The outer end of a gripper finger joins two side plates and carries the user's jaw. Sizes are from the joint face and from the finger's centreline.

- Plates: 7 mm thick, centred 19 mm either side of the middle. Each has a tongue, 6 wide and 1 high, on the centreline, and M3 threads 6 mm above and below it, 6.5 deep.
- At the joint the plates reach 9.9 mm up, on the closing side, and 10.5 mm down.
- Jaw: two M5 threads 16 mm apart, 12 mm out from the joint face, in a flat face 4.5 mm below the centreline.
- When closed, the housing passes under 0.5 mm from the joint face, between the plates, and the opposite finger comes within 2 mm on the closing side.
- Load: 2.6 N·m about a shaft 19 mm behind the joint face.
- 3,000 a year, indoors.

With so little room behind it and on its closing side, the piece must be screwed on from its outer face. The bridge is a bar 45 × 20.4 × 6 mm, flush with the plates. Four M3 screws sit in counterbores 3.2 mm deep, so no head stands proud.

One groove, 6.06 × 1.1 mm, runs the full length and takes both tongues. It lines up the two plates and carries the jaw force.

The jaw tab is 12 mm long, 30 mm wide and 6 mm thick, flush with the lower edge, which puts its upper face 4.5 mm below the centreline. Its width leaves the counterbores 1.1 mm clear. Even the whole 2.6 N·m gives only 2600 / 180 = 14 MPa in it.

The outer edge on the closing side is chamfered by 0.4 mm, as it comes nearest to the other finger. C45 is milled joint face first, then blackened against rust.

The model, in CadQuery:

```python
"""Bridge. The joint face lies at x = 0, and the tab points to +X."""

import cadquery as cq

LEAD_IN, EDGE_BREAK = 0.3, 0.2
PITCH = {3: 0.5, 4: 0.7, 5: 0.8, 6: 1}  # ISO metric coarse threads
FINGER_Y, FINGER_W = 45, 21
PLATE_T = 7
CLOSING_RELIEF = 0.6  # the inner edge falls away toward the bridge, so that the fingers would meet only 2 degrees past their stop
TONGUE_W, TONGUE_H = 6, 1
TONGUE_PLAY, TONGUE_ROOM = 0.06, 0.1  # across the tongue and under it
BRIDGE_T, BRIDGE_BREAK = 6, 0.4
TAB_L, TAB_Y, TAB_T = 12, 30, 6
JAW_M, JAW_HOLE_Y, JAW_HOLE_FROM_TIP = 5, 8, 6  # M5 threads for the user's jaws
SCREW_Z = 6
SCREW_CLEAR_D, SCREW_BORE_D, SCREW_BORE_DEPTH = 3.4, 5.8, 3.2
PLATE_Y = (FINGER_Y - PLATE_T) / 2

tab_top = TAB_T - FINGER_W / 2
tab = cq.Workplane("XY", origin=(BRIDGE_T, 0, -FINGER_W / 2)).box(
    TAB_L, TAB_Y, TAB_T, centered=(False, True, False)
)
bridge = (
    cq.Workplane("XY", origin=(0, 0, -FINGER_W / 2))
    .box(BRIDGE_T, FINGER_Y, FINGER_W - CLOSING_RELIEF, centered=(False, True, False))
    .edges(">X and >Z")
    .chamfer(BRIDGE_BREAK)
    .union(tab)
    .faces("<X or >X")
    .edges()
    .chamfer(EDGE_BREAK)
)

# Groove for the side plates' tongues
groove = cq.Workplane("XY").box(
    TONGUE_H + TONGUE_ROOM, FINGER_Y, TONGUE_W + TONGUE_PLAY, centered=(False, True, True)
)
bridge = (
    bridge.cut(groove)
    .edges("|Y")
    .edges(cq.selectors.BoxSelector((-0.01, -FINGER_Y, -TONGUE_W), (0.01, FINGER_Y, TONGUE_W)))
    .chamfer(LEAD_IN)
)

bridge = (
    bridge.copyWorkplane(cq.Workplane("YZ", origin=(BRIDGE_T, 0, 0)))
    .rarray(2 * PLATE_Y, 2 * SCREW_Z, 2, 2)
    .cboreHole(SCREW_CLEAR_D, SCREW_BORE_D, SCREW_BORE_DEPTH)
)
bridge = (
    bridge.copyWorkplane(cq.Workplane("XY", origin=(BRIDGE_T + TAB_L - JAW_HOLE_FROM_TIP, 0, tab_top)))
    .pushPoints([(0, -JAW_HOLE_Y), (0, JAW_HOLE_Y)])
    .cskHole(JAW_M, JAW_M + 2 * PITCH[JAW_M] / 5, 90)
)

result = bridge
```
